A small indoor robot has two sprung drive wheels. Each wheel's block slides up and down on two upright posts, and this is one of those posts.

- It stands between a 5 mm plate below and a 6 mm plate above, whose facing sides are 121.4 mm apart. Each plate has a reamed 9 mm hole for it.
- An M6 × 16 screw with a 3 mm washer clamps each plate from outside.
- A linear ball bush for a 12 mm shaft runs on it, between 2 and 78.4 mm above the lower plate.
- A coil spring of 22.8 mm inside diameter surrounds it above the bush.
- Wheel load and traction bend it with up to 3 N m.
- A fitter must be able to hold it still while the screws are tightened.
- Dry indoor air.
- 2,400 a year.

The ball bush settles most of this part: its balls need a hard, ground 12 mm surface. I start from hardened shafting and turn only the ends.

Each end has a 9 mm spigot, 0.02 mm under its hole, so the plates set the posts' spacing. The spigots are 4 mm long, shorter than both plates, so the washer clamps the plate against the post's shoulder and not the spigot's end. M6 threads 14 mm deep take the 11 to 12 mm of screw that reaches them.

A 4 mm cross hole takes a bar while the screws are tightened. It lies 24 mm below the upper shoulder, at 97.4 mm, well above the bush's highest point. The weakest section is the spigot round its thread: its modulus is about 57 mm³, so 3 N m gives 53 MPa. Small chamfers lead the bush and the spigots in.

The part in CadQuery (millimetres):

```python
"""Guide post. Its spigots stand in reamed holes of the chassis and the spring plate."""

import cadquery as cq

SHOES = ((22, 199, 296, 232, 4.2, 68), (60, 198, 292, 229, 4.2, 68), (88, 196, 281, 223, 4.1, 66), (122, 191, 256, 210, 3.9, 54),
         (150, 184, 222, 190, 3.7, 36), (175, 173, 188, 164, 3.5, 18), (194, 158, 159, 139, 3.3, 8), (205, 145, 141, 121, 3.2, 4))  # sections of a cover that lies on the upper plate, each led by its height; only the top one's height counts here
SHOE_WALL = 2.6
SHOE_TOP = SHOES[-1][0]
CHASSIS_Z, CHASSIS_T = 70, 5
CHASSIS_TOP = CHASSIS_Z + CHASSIS_T
POST_D = 12
POST_SPIGOT = (9, 4)
TOMMY_D = 4
TOMMY_Z = 24
SPRING_PLATE_T = 6
POST_TOP = SHOE_TOP - SHOE_WALL - SPRING_PLATE_T
PILLAR_D = 16
POST_THREAD = (6, 14)
SEAT_PLAY = 0.02  # a sliding seat's clearance comes off the shaft
LEAD_IN = 0.5
PITCH = {2.5: 0.45, 3: 0.5, 4: 0.7, 5: 0.8, 6: 1, 12: 1, 16: 2, 22: 1.5}
CORE = {2.5: 2.05, 3: 2.5, 4: 3.3, 5: 4.2, 6: 5}  # tap drills


def drilled_depth(d, depth):
    return depth + 1.6 * PITCH[d]


def tapped(d, depth):
    """A blind thread down from the origin, with its tap drill's hole and point below it."""
    r, floor = CORE[d] / 2, -drilled_depth(d, depth)
    return turned((0, 0), (0, floor - 0.6 * r), (r, floor), (r, -depth), (d / 2, -depth), (d / 2, 0))


def turned(*profile):
    """A round piece from its half section, as radius and z."""
    return cq.Workplane("XZ").polyline(profile).close().revolve(360, (0, 0, 0), (0, 1, 0))


def tommy_hole(length):
    return cq.Workplane("XZ").center(0, length - TOMMY_Z).circle(TOMMY_D / 2).extrude(PILLAR_D, both=True)


def guide_post_end():
    """From the shoulder outward."""
    c, r, spigot = LEAD_IN, POST_D / 2, (POST_SPIGOT[0] - SEAT_PLAY) / 2
    return (r, -c), (r - c, 0), (spigot, 0), (spigot, POST_SPIGOT[1] - c), (spigot - c, POST_SPIGOT[1])


length, over, end = POST_TOP - CHASSIS_TOP, POST_SPIGOT[1], guide_post_end()
thread = tapped(*POST_THREAD)
result = (
    turned((0, -over), *[(r, -z) for r, z in end[::-1]], *[(r, length + z) for r, z in end], (0, length + over))
    .cut(thread.translate((0, 0, length + over)))
    .cut(thread.rotate((0, 0, 0), (1, 0, 0), 180).translate((0, 0, -over)))
    .cut(tommy_hole(length))
)
```
